A servo motor rolls a robot's forearm through a toothed belt. This is the pulley on the motor.

Distances run from the shoulder of the motor's shaft outward.
- Shaft: Ø19, 29 mm long. Its key is 6 wide, stands 2.5 mm proud and lies from 4 to 26 mm.
- Belt: HTD 5M, 15 mm wide, 370 mm long, running from 12 to 27 mm.
- The driven pulley has 40 teeth, 85 mm away, and must turn at the motor's speed. It guides the belt on the side away from the motor only.
- The motor, with its pulley on, is pushed endways into the hanging belt.
- Torque: 2.4 N m rated, 7.2 N m peak; 3000 rpm.
- A dry, closed box, -20 to 80 °C.
- 200 a year.

Equal speeds mean 40 teeth, so the outside is Ø62.5. At peak the belt pulls 7.2 / 0.0318 = 226 N, which aluminium bears well, and its low inertia suits a servo. The blank is turned from 6061-T6 and the grooves are milled.

The one flange, Ø67, stands on the motor's side. There it guides the edge that the other pulley leaves free, and the open end can enter the belt. Behind the teeth a relief of Ø58, just below the groove floors, lets the cutter run out before the flange. It is 1.3 mm wide, so the cutter is a Ø2 ball-nosed end mill; a disc cutter or a hob would hit the flange.

The teeth are 15.7 mm wide for the 15 mm belt, and the flange stands 17 mm from the open end. A hub of Ø36 × 9 takes two M4 set screws, at 90° and 180° from the keyway, which hold the pulley endways. The key carries the torque.

CAD program (FreeCAD, mm):

```python
"""The pulley on the motor of J4, the forearm's roll axis.

z = 0 is its open end, 28 mm from the shoulder of the motor's shaft, and z runs toward the motor.
"""

import math
import FreeCAD as App
import Part
from FreeCAD import Vector

LEAD = 0.5  # lead-in chamfer
KEYS = {14: (5, 2, 2.3), 19: (6, 2.5, 2.8), 24: (8, 3, 3.3)}  # DIN 6885 by shaft: width, key above the shaft, keyway in the hub
J4_TEETH = 40
BELT_PITCH = 5
PITCH_LINE = 0.57
GROOVE_D, GROOVE_DEPTH, GROOVE_TIP, PULLEY_WIDTH, PULLEY_FLANGE, PULLEY_RELIEF = 3.175, 2.1, 0.45, 17, 1.5, 1.3

bore, hub, hub_length = 19, 36, 9
set_screws = (90, 180)
SET_SCREW = 4

Z = Vector(0, 0, 1)


def revolved(section):
    """A solid turned about z from the corners (diameter, level) of its section."""
    points = [Vector(d / 2, 0, level) for d, level in section]
    return Part.Face(Part.makePolygon(points + points[:1])).revolve(Vector(), Z, 360)


# Teeth from z = 0 up, then a relief for the cutter, a flange and a hub.
outside = J4_TEETH * BELT_PITCH / math.pi - 2 * PITCH_LINE
back, flange = PULLEY_WIDTH + PULLEY_FLANGE, round(outside) + 4
end, crest, relief = back + hub_length, PULLEY_WIDTH - PULLEY_RELIEF, math.floor(outside - 2 * GROOVE_DEPTH)

# Radius to the centre of the grooves' round floor.
groove_floor = outside / 2 - GROOVE_DEPTH + GROOVE_D / 2

# The centre of the round between the groove on +x and the rim.
rim, reach = outside / 2 - GROOVE_TIP, GROOVE_D / 2 + GROOVE_TIP
x = (rim ** 2 - reach ** 2 + groove_floor ** 2) / (2 * groove_floor)
tip = Vector(x, math.sqrt(rim ** 2 - x ** 2), 0)

# The outline of the groove on +x, and of the land that follows it.
floor = Vector(groove_floor, 0, 0)
side, out = (floor - tip).normalize(), Vector(tip).normalize()
flank = [tip + way * GROOVE_TIP for way in (side, (side + out).normalize(), out)]
other = [Vector(p.x, -p.y, 0) for p in flank]
step = 360 / J4_TEETH
turn = App.Rotation(Z, step)
land = App.Rotation(Z, step / 2).multVec(Vector(outside / 2, 0, 0))
tooth = [
    Part.Arc(other[2], other[1], other[0]).toShape(),
    Part.Arc(other[0], floor - Vector(GROOVE_D / 2, 0, 0), flank[0]).toShape(),
    Part.Arc(flank[0], flank[1], flank[2]).toShape(),
    Part.Arc(flank[2], land, turn.multVec(other[2])).toShape(),
]
outline = Part.Wire([edge.rotated(Vector(), Z, k * step) for k in range(J4_TEETH) for edge in tooth])
teeth = Part.Face(outline).extrude(Vector(0, 0, crest))

pulley = teeth.fuse(revolved([
    (0, crest), (relief, crest), (relief, PULLEY_WIDTH),
    (flange - 2 * LEAD, PULLEY_WIDTH), (flange, PULLEY_WIDTH + LEAD), (flange, back),
    (hub, back), (hub, end - 0.3), (hub - 0.6, end), (0, end),
]))

pulley = pulley.cut(revolved([
    (0, 0), (bore + 0.6, 0), (bore, 0.3), (bore, end - 0.3), (bore + 0.6, end), (0, end),
]))

width, _, depth = KEYS[bore]
keyway = Part.makeBox(bore / 2 + depth, width, 41, Vector(0, -width / 2, -1))
pulley = pulley.cut(keyway)

for angle in set_screws:
    hole = Part.makeCylinder(SET_SCREW / 2, (hub - bore) / 2 + 2,
                             Vector(bore / 2 - 1, 0, back + hub_length / 2), Vector(1, 0, 0))
    pulley = pulley.cut(hole.rotated(Vector(), Z, angle))

result = pulley
Part.show(result)
```
